This piece closes the front of a small servo motor, carries its front bearing and bolts it to the machine. Positions are in mm from the mounting face, plus toward the shaft end.

- Machine: spigot 50 h7, 2.5 high; four M4 on a 70 circle at 45°, heads on the motor side.
- Housing: front face at −10, bore 56, M3 threads at (±17.5, ±26); outline 61 across its faces. This joint must be IP67.
- Bearing: 35 outside, from −3 to −14, free to slide. A spring and shim of 34.5 outside fill the 2 mm ahead of it and push with 100 N.
- Shaft: 15 diameter where it leaves; IP40 there.
- The winding begins at −16.5.
- Bearing load 432 N radially. Spigot and face run true to the shaft within 0.08.
- Motors stand at 70 centres.
- 10,000 a year.

Ribs, pockets and a bearing hub in one piece at 10,000 a year point to die-cast A380, with the fits machined.

The plate is 62 mm square and 9 mm thick. Twelve small pockets, 6 mm deep, core out its thick areas from the mounting face. Behind it stands a hub with a wall of 2.6 mm or more round the bearing, joined by six ribs to the 55.96 mm register. The register and bearing seat are turned together, then the spigot and face from that register, so errors don't add up.

A groove of 53.7 mm root takes a 1.5 mm O-ring: in the 56 mm bore it is squeezed by 23%. The M3 screws lie outside it. Their heads, 3 mm high, sink into 3.5 mm counterbores and stay below the mounting face.

The shaft hole is 15.6 mm, a gap of 0.3 mm all round, well under the 1 mm that IP40 allows. Spot faces behind the M4 holes remove the cast skin under the screw heads.

The model, in FreeCAD:

```python
"""Flange."""

import math
import FreeCAD as App
import Part
from FreeCAD import Vector


def polar(radius, angle):
    return radius * math.cos(math.radians(angle)), radius * math.sin(math.radians(angle))


def slope(depth, angle):
    return depth * math.tan(math.radians(angle))


ORIGIN, AXIS = Vector(0, 0, 0), Vector(0, 0, 1)
CLEARANCE = {2.5: 2.7, 3: 3.4}
CAST_STOCK = 0.4                        # left on die-cast faces that are machined
LEAD_IN = 0.4
CROWN, CROWN_R = 30.5, 120              # axis to the middle of a face; that face's radius
CHANNEL_R, RIDGE_R = 4.5, 0.6           # key channel round each mounting screw; its edges
BOLT_CIRCLE, BOLT_HOLE_D = 70, 4.5      # 60 mm servo flange: four M4 on a 70 circle, spigot 50 h7
BOLT_XY = BOLT_CIRCLE / 2 * math.cos(math.radians(45))
BOLTS = [polar(BOLT_CIRCLE / 2, a) for a in (45, 135, 225, 315)]
TIE_X, TIE_Y = 17.5, 26                 # M3 screws into the housing
TIES = [(TIE_X, TIE_Y), (-TIE_X, TIE_Y), (-TIE_X, -TIE_Y), (TIE_X, -TIE_Y)]
REGISTER_D, REGISTER_PLAY = 56, 0.04    # in both ends of the housing
FLANGE_W, FLANGE_R, FLANGE_T, FLANGE_EDGE_R = 62, 5, 9, 0.7
FLANGE_CHAMFER, FLANGE_DRAFT = 0.4, 1.5
COLLAR_T = 1
SPIGOT_D, SPIGOT_H = 50, 2.5
SPOT_FACE_D, SPOT_FACE_DEPTH = 8, 0.3
TIE_BORE_D, TIE_BORE_DEPTH = 6, 3.5
REGISTER_L, HUB_END_Z = 6, -15
SEAL_GROOVE_Z, SEAL_GROOVE_W, SEAL_GROOVE_D = -11.8, 2, 53.7  # for O-ring 53 x 1.5
SPRING_SEAT_Z, SHAFT_HOLE_D = -1, 15.6
FRONT_RECESS = (11, 22, 1.5)            # inner and outer radius, floor
FLANGE_ROOM = (20.1, 25.1, -1.5)        # between hub and register: inner and outer radius, floor
FLANGE_RIBS, FLANGE_RIB_W = 6, 2.5
POCKETS, POCKET_W, POCKET_DEPTH = [(27.2, 15, 10), (10.5, 27.6, 5)], 3.4, 6     # x, y, length
CORNER_POCKET = (21, 19.6)
HOUSING_Z = -FLANGE_T - COLLAR_T
FRONT_BEARING = (15, 35, 11, 21.4)


def outline_wire(corners):
    """Closed wire through (point, radius) corners; radius 0 leaves a corner sharp."""
    bends = []
    for i, (p, radius) in enumerate(corners):
        if not radius:
            bends.append((p, None, p))
            continue
        u = (corners[i - 1][0] - p).normalize()
        v = (corners[(i + 1) % len(corners)][0] - p).normalize()
        half = u.getAngle(v) / 2
        reach = radius / math.tan(half)
        middle = p + (u + v).normalize() * (radius / math.sin(half) - radius)
        bends.append((p + u * reach, middle, p + v * reach))
    edges = []
    for (start, middle, end), following in zip(bends, bends[1:] + bends[:1]):
        if middle is not None:
            edges.append(Part.Arc(start, middle, end).toShape())
        edges.append(Part.LineSegment(end, following[0]).toShape())
    return Part.Wire(edges)


def section(points):
    """Half of a round piece's section, as (radius, z) corners; a third number rounds that corner."""
    return Part.Face(outline_wire([(Vector(p[0], 0, p[1]), p[2] if len(p) == 3 else 0) for p in points]))


def ring_section(inner_d, outer_d, z0, z1):
    a, b = inner_d / 2, outer_d / 2
    return section([(a, z0), (b, z0), (b, z1), (a, z1)])


def turn(face):
    return face.revolve(ORIGIN, AXIS, 360)


def rectangle(length, width, z, radius=0):
    x, y = length / 2, width / 2
    return outline_wire([(Vector(-x, -y, z), radius), (Vector(x, -y, z), radius),
                         (Vector(x, y, z), radius), (Vector(-x, y, z), radius)])


def slot(length, width, z):
    r, x = width / 2, (length - width) / 2
    a, b, c, d = Vector(-x, -r, z), Vector(x, -r, z), Vector(x, r, z), Vector(-x, r, z)
    return Part.Wire([Part.LineSegment(a, b).toShape(), Part.Arc(b, Vector(x + r, 0, z), c).toShape(),
                      Part.LineSegment(c, d).toShape(), Part.Arc(d, Vector(-x - r, 0, z), a).toShape()])


def body_outline(z=0, inset=0, ridge_r=RIDGE_R):
    """Four crowned faces with a key channel at each corner."""
    crown, radius, channel = CROWN - inset, CROWN_R - inset, CHANNEL_R + inset
    wall = BOLT_XY - channel
    # centre of the rounded ridge between face and channel
    face_x = crown - radius
    y = wall - ridge_r
    x = face_x + math.sqrt((radius - ridge_r) ** 2 - y ** 2)
    k = radius / (radius - ridge_r)
    on_face = (face_x + (x - face_x) * k, y * k)
    angle = (math.atan2(y, x - face_x) + math.pi / 2) / 2
    on_ridge = (x + ridge_r * math.cos(angle), y + ridge_r * math.sin(angle))
    bottom = BOLT_XY - channel * math.cos(math.radians(45))

    def arc(*points):
        return Part.Arc(*[Vector(px, py, z) for px, py in points]).toShape()

    def line(*points):
        return Part.LineSegment(*[Vector(px, py, z) for px, py in points]).toShape()

    quarter_edges = [
        arc((on_face[0], -on_face[1]), (crown, 0), on_face),
        arc(on_face, on_ridge, (x, wall)),
        line((x, wall), (BOLT_XY, wall)),
        arc((BOLT_XY, wall), (bottom, bottom), (wall, BOLT_XY)),
        line((wall, BOLT_XY), (wall, x)),
        arc((wall, x), on_ridge[::-1], on_face[::-1]),
    ]
    return Part.Wire([e.rotated(ORIGIN, AXIS, 90 * quarter) for quarter in range(4) for e in quarter_edges])


FLANGE_FRONT_PATH = [(SHAFT_HOLE_D / 2 - 1.5, SPIGOT_H), (SPIGOT_D / 2 - 0.01 - LEAD_IN, SPIGOT_H), (SPIGOT_D / 2 - 0.01, SPIGOT_H - LEAD_IN),
                     (SPIGOT_D / 2 - 0.01, 0), (FLANGE_W * 0.7, 0)]
REGISTER_R, REGISTER_END_Z = (REGISTER_D - REGISTER_PLAY) / 2, HOUSING_Z - REGISTER_L
FLANGE_REAR_PATH = [(FLANGE_ROOM[1] - 1, REGISTER_END_Z), (REGISTER_R - LEAD_IN, REGISTER_END_Z), (REGISTER_R, REGISTER_END_Z + 2 * LEAD_IN),
                    (REGISTER_R, HOUSING_Z), (CROWN + 6, HOUSING_Z)]
FRONT_SEAT_R = (FRONT_BEARING[1] + 0.012) / 2
FLANGE_BORE_PATH = [(FRONT_SEAT_R + 2 * LEAD_IN, HUB_END_Z - LEAD_IN), (FRONT_SEAT_R, HUB_END_Z + LEAD_IN), (FRONT_SEAT_R, SPRING_SEAT_Z),
                    (SHAFT_HOLE_D / 2, SPRING_SEAT_Z), (SHAFT_HOLE_D / 2, SPIGOT_H + 1)]


def flange_pockets():
    """Cored out of the mounting face, where the plate would be too thick to cast; the screw holes get a tapered lead."""
    pockets = []
    depth = POCKET_DEPTH + CAST_STOCK
    shrink = slope(depth, 4)
    cores = []
    for (x, y, length), angle in zip(POCKETS, (90, 0)):
        core = Part.makeLoft([slot(length, POCKET_W, CAST_STOCK),
                              slot(length - 2 * shrink, POCKET_W - 2 * shrink, -POCKET_DEPTH)], True, True)
        cores.append((x, y, core.rotated(ORIGIN, AXIS, angle)))
    cores.append((*CORNER_POCKET, Part.makeCone(POCKET_W / 2 - shrink, POCKET_W / 2, depth, Vector(0, 0, -POCKET_DEPTH))))
    for x, y, core in cores:
        core = core.makeFillet(0.6, [e for e in core.Edges if e.CenterOfMass.z < -POCKET_DEPTH + 0.01])
        pockets += [core.translated(Vector(i * x, j * y, 0)) for i in (-1, 1) for j in (-1, 1)]
    depth = POCKET_DEPTH + 1
    for places, d in ((TIES, CLEARANCE[3]), (BOLTS, BOLT_HOLE_D)):
        r = d / 2 - 0.05
        for x, y in places:
            pockets.append(Part.makeCone(r - slope(depth, 3), r, depth, Vector(x, y, CAST_STOCK - depth)))
    return pockets


def flange_casting():
    s, (room_in, room_out, room_floor), (recess_in, recess_out, recess_floor) = CAST_STOCK, FLANGE_ROOM, FRONT_RECESS
    lean = slope(room_floor - HUB_END_Z, 2.5)
    width = FLANGE_W + 2 * slope(s + FLANGE_CHAMFER, FLANGE_DRAFT)
    shrink = slope(FLANGE_T + s, FLANGE_DRAFT)
    plate = Part.makeLoft([rectangle(width, width, s, FLANGE_R),
                           rectangle(width - 2 * shrink, width - 2 * shrink, -FLANGE_T, FLANGE_R - shrink)], True, True)
    plate = plate.makeFillet(FLANGE_EDGE_R, [e for e in plate.Edges if e.CenterOfMass.z < -FLANGE_T + 0.01])
    collar = Part.makeLoft([body_outline(1 - FLANGE_T, -0.04), body_outline(HOUSING_Z - s, 0.01)], True, True)
    # spigot, register and bearing hub
    core = turn(section([(0, SPIGOT_H + s), (SPIGOT_D / 2 + s, SPIGOT_H + s), (SPIGOT_D / 2 + s + 0.15, 0), (REGISTER_R + s + 0.25, -1),
                         (REGISTER_R + s + 0.25, HOUSING_Z), (REGISTER_R + s, REGISTER_END_Z - s), (0, REGISTER_END_Z - s)]))
    casting = plate.fuse(collar).fuse(core).removeSplitter()
    casting = casting.cut(turn(section([
        (0, SPIGOT_H + 1), (SHAFT_HOLE_D / 2 - s + 0.05, SPIGOT_H + 1), (SHAFT_HOLE_D / 2 - s - 0.25, SPRING_SEAT_Z - s),
        (FRONT_SEAT_R - s - lean + 0.1, SPRING_SEAT_Z - s, 0.8), (FRONT_SEAT_R - s + 0.1, HUB_END_Z),
        (room_out, HUB_END_Z), (room_out + 0.1, REGISTER_END_Z - 1), (0, REGISTER_END_Z - 1)])))
    # the room round the hub, between ribs
    room = turn(section([(room_in, HUB_END_Z), (room_in + lean, room_floor), (room_out - lean, room_floor), (room_out, HUB_END_Z)]))
    rib_end = HUB_END_Z + 2
    shrink = slope(-rib_end, 2.5)
    rib = Part.makeLoft([rectangle(10, FLANGE_RIB_W + 0.5, 0),
                         rectangle(10 - 2 * shrink, FLANGE_RIB_W + 0.5 - 2 * shrink, rib_end)], True, True)
    rib = rib.translated(Vector((room_in + room_out) / 2, 0, 0))
    room = room.cut([rib.rotated(ORIGIN, AXIS, i * 360 / FLANGE_RIBS) for i in range(FLANGE_RIBS)])
    room = room.makeFillet(0.8, [e for e in room.Edges if e.BoundBox.ZMax > room_floor - 0.01])
    casting = casting.cut(room)
    casting = casting.cut(turn(section([(recess_in, SPIGOT_H + 1), (recess_in + 1, recess_floor, 0.8),
                                        (recess_out - 1, recess_floor, 0.8), (recess_out, SPIGOT_H + 1)])))
    return casting.cut(flange_pockets())


def drill(x, y, d, z0, z1):
    return Part.makeCylinder(d / 2, z1 - z0, Vector(x, y, z0))


flange = flange_casting()
flange = flange.cut(turn(section(FLANGE_FRONT_PATH + [(FLANGE_W * 0.7, 5), (FLANGE_FRONT_PATH[0][0], 5)])))
mounting_face = [f for f in flange.Faces if type(f.Surface) is Part.Plane and abs(f.CenterOfMass.z) < 0.01][0]
flange = flange.makeChamfer(FLANGE_CHAMFER, mounting_face.OuterWire.Edges)
flange = flange.cut(turn(section(FLANGE_REAR_PATH + [(FLANGE_REAR_PATH[-1][0], -20), (FLANGE_REAR_PATH[0][0], -20)])))
flange = flange.cut(turn(section(FLANGE_BORE_PATH + [(0, SPIGOT_H + 1), (0, HUB_END_Z - LEAD_IN)])))
flange = flange.cut(turn(ring_section(SEAL_GROOVE_D, REGISTER_D + 1, SEAL_GROOVE_Z - SEAL_GROOVE_W, SEAL_GROOVE_Z)))
holes = []
for x, y in BOLTS:
    holes.append(drill(x, y, BOLT_HOLE_D, HOUSING_Z - 1, SPIGOT_H))
    holes.append(drill(x, y, SPOT_FACE_D, HOUSING_Z - 1, -FLANGE_T + SPOT_FACE_DEPTH))
for x, y in TIES:
    holes.append(drill(x, y, CLEARANCE[3], HOUSING_Z - 1, SPIGOT_H))
    holes.append(drill(x, y, TIE_BORE_D, -TIE_BORE_DEPTH, SPIGOT_H))
flange = flange.cut(holes)

result = flange.removeSplitter()
Part.show(result)
```
